A tool box has two trays, each with a hinged lid, and the lids meet over the middle; this is the front one, 50,000 a year. From the hinge axis and mid-length: the lid turns on two rivet shoulders, 5.75 mm in diameter, between 177 and 178.2 mm out. Shut, it slopes up at 9° and lies on tray ends whose top edge, square to the slope, is 14.2 mm off the axis at its upper end and 13.2 mm at the hinge. Opened, it must lean on the tray wall, 8.1 mm outside the axis, and stay there. The box's centreline is 72.5 mm away, where the other lid's lip passes over 35.1 mm up; a 4 mm padlock shackle crosses both lids 30 mm up, at mid-length. Two handle sockets, on plates 37 x 29 mm and 1 mm thick, sit 46 mm up the slope, from 64 mm either side of mid-length, and pull up and inward with 85 N.

The lid carries half the box between two rivets, so it is 0.8 mm DC01, drawn, trimmed, pierced from the side and then hemmed. Piercing after forming keeps the two 6 mm eyes in line.

Tapered skirts run from the eyes into a raised ridge and stiffen the lid from end to end. The ridge's lip is level when shut and passes 0.4 mm under the other lid's. Its edge is folded back by 5 mm. A slot of 11 x 5.4 mm takes the shackle, with height to spare for the 9° tilt.

The rear edge has a 2.3 mm hem, because it carries load between the rivets. Its fold is centred 8.6 mm above the axis, square to the roof, so it meets the tray wall at 86.5°. The roof then hangs outside the hinge and holds the lid open.

The roof panel is sunk by 0.8 mm, with seats 0.6 mm deeper that locate the socket plates. Peak stress is estimated at 93 MPa, to be tested.

CAD program (CadQuery, mm):

```python
"""Front lid.

The origin is on the hinge axis at mid-length. x runs along the box, y up the roof
from the hinge to the ridge, and z square to the roof: shut, the lid is turned up by 9 degrees from this.
"""

from math import cos, radians, sin, tan
import cadquery as cq

COAT = 0.06
SUNK = 0.8  # depth of the pressed panels
SLOPE = 50  # their walls, from the press stroke
LENGTH = 350
TILE_PROUD = 0.6
SPACER_T = 2
EYE_D = 6
END_PLAY = 0.4
LID_T, LID_TOP, LID_BACK, LID_R = 0.8, 15, 9, 5
HINGE_IN = 7.5
ROOF, LID_OPEN = 9, 86.5  # slope of the lid when shut and open
SKIRT_END, SKIRT_LOW, NOSE_Z, NOSE_R, EAR_BACK, EAR_R = 66.5, 10, 8.5, 3, 6, 6
NICK_Y, NICK_R = -1.5, 1.5  # round notch between the ear and the rear edge
RIDGE_Y, RIDGE_R, RIDGE_LIP = 70.5, 1.6, 10.5  # the lip is level when shut
RIDGE_FOOT = 12.5  # where the skirts run into the ridge
RIDGE_TOP = 24  # the rear lip lies over the front one, so the lids shut together, or the front one first
RIDGE_HEM, HEM_GAP = 5, 0.2  # the lip's edge is folded back underneath
BACK_HEM = 2.3  # stiffens the rear edge, which carries the box between the rivets
LOCK_L, LOCK_H, LOCK_R, LOCK_Z = 11, 5.4, 2, 19.2  # takes the 4 mm shackle of a 30 mm padlock
PANEL_L, PANEL_W, PANEL_Y, PANEL_R = 335, 63, 33.5, 2.5
SEAT_DEEP, SEAT_PLAY = 0.6, 0.3
HANDLE_Y = 46
BRACKET_X = 64
BRACKET_SIDE = [(0, 14.5, 2.5), (16, 14.5, 2), (19.5, 9.5, 5), (37, 7, 7.5)]  # x, y, corner radius
END_X = LENGTH / 2
EYE_X = END_X + SPACER_T + END_PLAY / 2
LID_X = EYE_X + LID_T
FOLD_R = LID_T + HEM_GAP / 2
LID_EDGE = (HINGE_IN + TILE_PROUD + 2 * COAT + FOLD_R - (LID_BACK - FOLD_R) * cos(radians(LID_OPEN))) / sin(radians(LID_OPEN))  # open, its hem lies on the tiles pressed out of the tray wall


def polar(length, angle):
    return cq.Vector(length * cos(radians(angle)), length * sin(radians(angle)))


def rounded(plane, corners):
    """Outline through (x, y, corner radius)."""
    points = [cq.Vector(x, y) for x, y, _ in corners]
    outline = cq.Workplane(plane)
    for i, (_, _, radius) in enumerate(corners):
        at = points[i]
        before = (points[i - 1] - at).normalized()
        after = (points[(i + 1) % len(points)] - at).normalized()
        half = before.getAngle(after) / 2
        start = at + before * (radius / tan(half))
        outline = outline.lineTo(start.x, start.y) if i else outline.moveTo(start.x, start.y)
        if radius:
            middle = at + (before + after).normalized() * (radius / sin(half) - radius)
            end = at + after * (radius / tan(half))
            outline = outline.threePointArc((middle.x, middle.y), (end.x, end.y))
    return outline.close()


def pad(outline, depth, skin, grow=0):
    """A pad with sloping walls under z = 0, which keeps the sheet's thickness on its walls."""
    grow += skin * tan(radians(90 - SLOPE) / 2)
    if grow:
        outline = outline.offset2D(grow)
    return outline.extrude(depth, taper=SLOPE).mirror("XY")


def panel_outline():
    x, y = PANEL_L / 2, PANEL_W / 2
    return rounded("XY", [(-x, -y, PANEL_R), (x, -y, PANEL_R), (x, y, PANEL_R), (-x, y, PANEL_R)])


def bracket_outline():
    return rounded("XY", [(x, -y, r) for x, y, r in BRACKET_SIDE] + BRACKET_SIDE[::-1])


def ridge_knee(skin):
    """Where the ridge's wall meets its lip, on the outer or inner face."""
    return cq.Vector(RIDGE_Y + skin, RIDGE_TOP - skin * tan(radians(45 + ROOF / 2)))


def lid_form(skin):
    """All that lies under the outer (skin 0) or inner face of a lid."""
    top, half, low = LID_TOP - skin, LID_X - skin, -2 * SKIRT_LOW
    knee = ridge_knee(skin)
    tip = knee + polar(2 * RIDGE_LIP - 2 * skin, -ROOF)
    form = (
        cq.Workplane("XY", origin=(0, skin - LID_BACK, low))
        .box(2 * half, RIDGE_Y + LID_BACK, top - low, centered=(True, False, False))
        .edges(cq.selectors.BoxSelector((-half - 1, -LID_BACK - 1, low + 1), (half + 1, RIDGE_Y - 1, top + 1)))
        .fillet(LID_R - skin)
    )
    corners = cq.Workplane("XY", origin=(0, 0, low)).box(
        2 * half, 2 * (LID_BACK - skin), LID_EDGE - LID_T / 4 - skin - low, centered=(True, True, False)
    )
    ridge = rounded(
        "YZ", [(knee.x, low, 0), (tip.x, low, 0), (tip.x, tip.y, 0), (knee.x, knee.y, RIDGE_R + LID_T - skin)]
    ).extrude(half + LID_R, both=True)
    form = (
        form.union(corners)
        .union(ridge)
        .edges(cq.selectors.BoxSelector((-half - 1, knee.x - 0.1, low + 1), (half + 1, knee.x + 0.1, top + 1)))
        .fillet(RIDGE_R + skin)
    )
    panel = pad(panel_outline(), SUNK, skin).translate((0, PANEL_Y, top))
    seat = pad(bracket_outline(), SEAT_DEEP, skin, SEAT_PLAY + SEAT_DEEP * tan(radians(SLOPE)))
    seat = seat.translate((BRACKET_X, HANDLE_Y, top - SUNK))
    return form.cut(panel).cut(seat).cut(seat.mirror("YZ"))


def lid_hem(axis, angle, length, way):
    """Section of a lid's edge, which folds back round an axis, to the left (way 1) or right."""
    inner, outer = way * HEM_GAP / 2, way * FOLD_R
    along = polar(1, angle)
    return (
        cq.Workplane(cq.Plane(origin=(0, axis.x, axis.y), xDir=(0, along.x, along.y), normal=(1, 0, 0)))
        .moveTo(-LID_T, -outer)
        .lineTo(0, -outer)
        .threePointArc((FOLD_R, 0), (0, outer))
        .lineTo(-length, outer)
        .lineTo(-length, inner)
        .lineTo(0, inner)
        .threePointArc((HEM_GAP / 2, 0), (0, -inner))
        .lineTo(-LID_T, -inner)
        .close()
    )


back, high = -LID_BACK - LID_T, RIDGE_TOP + LID_T
fold = ridge_knee(LID_T) + polar(RIDGE_LIP - LID_T - FOLD_R, -ROOF)
front = fold.x - LID_T / 2

# rear edge, ear, tapered skirt and ridge
side = rounded("YZ", [
    (back, high, 0), (back, LID_EDGE, 0), (NICK_Y, LID_EDGE, NICK_R),
    (-EAR_BACK, EAR_R / 2, NOSE_R), (-EAR_BACK, -SKIRT_LOW, EAR_R), (SKIRT_END, NOSE_Z, NOSE_R),
    (RIDGE_Y - RIDGE_R, RIDGE_FOOT, RIDGE_R), (front, RIDGE_FOOT, 0), (front, high, 0),
]).extrude(LID_X, both=True)

ridge_hem = lid_hem(fold + polar(HEM_GAP / 2, -ROOF - 90), -ROOF, RIDGE_HEM, -1).extrude(LID_X, both=True)
back_hem = lid_hem(cq.Vector(FOLD_R - LID_BACK, LID_EDGE), -90, BACK_HEM, 1).extrude(LID_X - LID_R - LID_T, both=True)
eyes = cq.Workplane("YZ").circle(EYE_D / 2).extrude(LENGTH, both=True)
lock = (
    cq.Workplane("XY", origin=(0, RIDGE_Y, LOCK_Z))
    .box(LOCK_L, 6 * LID_T, LOCK_H)
    .edges("|Y")
    .fillet(LOCK_R)
)

result = (
    lid_form(0)
    .cut(lid_form(LID_T))
    .intersect(side)
    .union(ridge_hem)
    .union(back_hem)
    .cut(eyes)
    .cut(lock)
)
```
